A small gear shaft in a robot's wrist runs in two angular contact bearings, 10 × 22 × 6, bought as a matched pair with light preload. They stand 14 mm apart. A ring, 18.5 mm in bore and 14 long, keeps the outer rings apart; please design the piece that does the same for the inner ones.

The shaft is 10 mm in diameter, and the shoulder behind the first bearing is 13. An end screw clamps the whole stack with about 4 kN. On the sides that face each other, the inner rings measure 12.4 mm across and the outer rings begin at 18.4. The pair's preload must come out as the bearing maker set it: a few microns of difference between the two spacers would spoil it. The space is greased and closed. 1,500 a year.

Preload depends on both spacers being equally long once the stack is clamped, not on the exact 14 mm. So I turn this one from C45 bar and grind it to length on one chuck together with the outer spacer. Both then share the same error. But the 4 kN go through this one alone: on its section of 53 mm² they shorten it by 4000 × 14 / (53 × 210,000) = 0.005 mm, which would raise the preload. So the outer spacer must then be ground another 0.005 mm shorter by itself.

The outside is 13 mm, the same as the shaft's shoulder, which covers the inner rings' faces and stays well clear of the outer rings and their spacer. The bore is 10.1 mm: it slides on easily, and the faces, not the bore, do the work.

Each end bears on its ring with 34 mm², so 4 kN presses it with 117 MPa and C45 needs no hardening. Edges have 0.2 mm chamfers, small enough to keep the faces wide and enough to remove burrs that would tilt a ring.

The part in build123d (millimetres):

```python
"""Pinion sleeve. Ground to length together with the outer spacer, which is then made 0.005 shorter, so that the matched bearings keep their preload when clamped."""

from collections import namedtuple
from build123d import *

RIGHT = (1, 0, 0)
BACK = (0, 1, 0)
UP = (0, 0, 1)
ORIGIN = (0, 0, 0)
Ring = namedtuple("Ring", "bore d width")
PINION_SLEEVE = Ring(10.1, 13, 14)


def face_at(at, out):
    """The plane through a point that looks along `out`."""
    return Plane(at, x_dir=UP if out[0] and out[1] else BACK if out[0] else RIGHT, z_dir=out)


def outline(points, plane=Plane.XY, inset=0):
    """A sketch through corners (u, v) or (u, v, radius), drawn in by `inset` all round."""
    if sum(a[0] * b[1] - a[1] * b[0] for a, b in zip(points, points[1:] + points[:1])) < 0:
        points = points[::-1]
    with BuildSketch(plane) as sketch:
        Polygon(*[p[:2] for p in points], align=None)
        for u, v, radius in (p for p in points if len(p) == 3 and p[2]):
            fillet(sketch.vertices().sort_by_distance((u, v, 0))[0], radius)
        if inset:
            offset(amount=-inset)
    return sketch.sketch


def turn(profile, at=ORIGIN, out=UP, mode=Mode.ADD):
    """Revolves corners (radius, height) about the axis through `at`."""
    plane = face_at(at, out)
    return revolve(outline(profile, Plane(at, x_dir=plane.x_dir, z_dir=-plane.y_dir)), Axis(at, out), mode=mode)


def steps(start, *lands, edge=0.5):
    """An outer profile through lands (diameter, z of its end), with both ends chamfered."""
    points = []
    for d, end in lands:
        points += [(d / 2, start), (d / 2, end)]
        start = end
    (r0, z0), (r1, z1) = points[0], points[-1]
    return [(r0 - edge, z0), (r0, z0 + abs(edge)), *points[1:-1], (r1, z1 - abs(edge)), (r1 - edge, z1)]


def bores(start, *lands, edge=0.5):
    """An inner profile, with a lead-in at both mouths."""
    return steps(start, *lands, edge=-edge)


def turn_blank(outer, inner=None, **more):
    turn(outer + (inner[::-1] if inner else [(0, outer[-1][1]), (0, outer[0][1])]), **more)


PINION_SLEEVE_PROFILES = steps(0, (PINION_SLEEVE.d, PINION_SLEEVE.width), edge=0.2), bores(0, (PINION_SLEEVE.bore, PINION_SLEEVE.width), edge=0.2)

with BuildPart() as sleeve:
    turn_blank(*PINION_SLEEVE_PROFILES)

result = sleeve.part
```
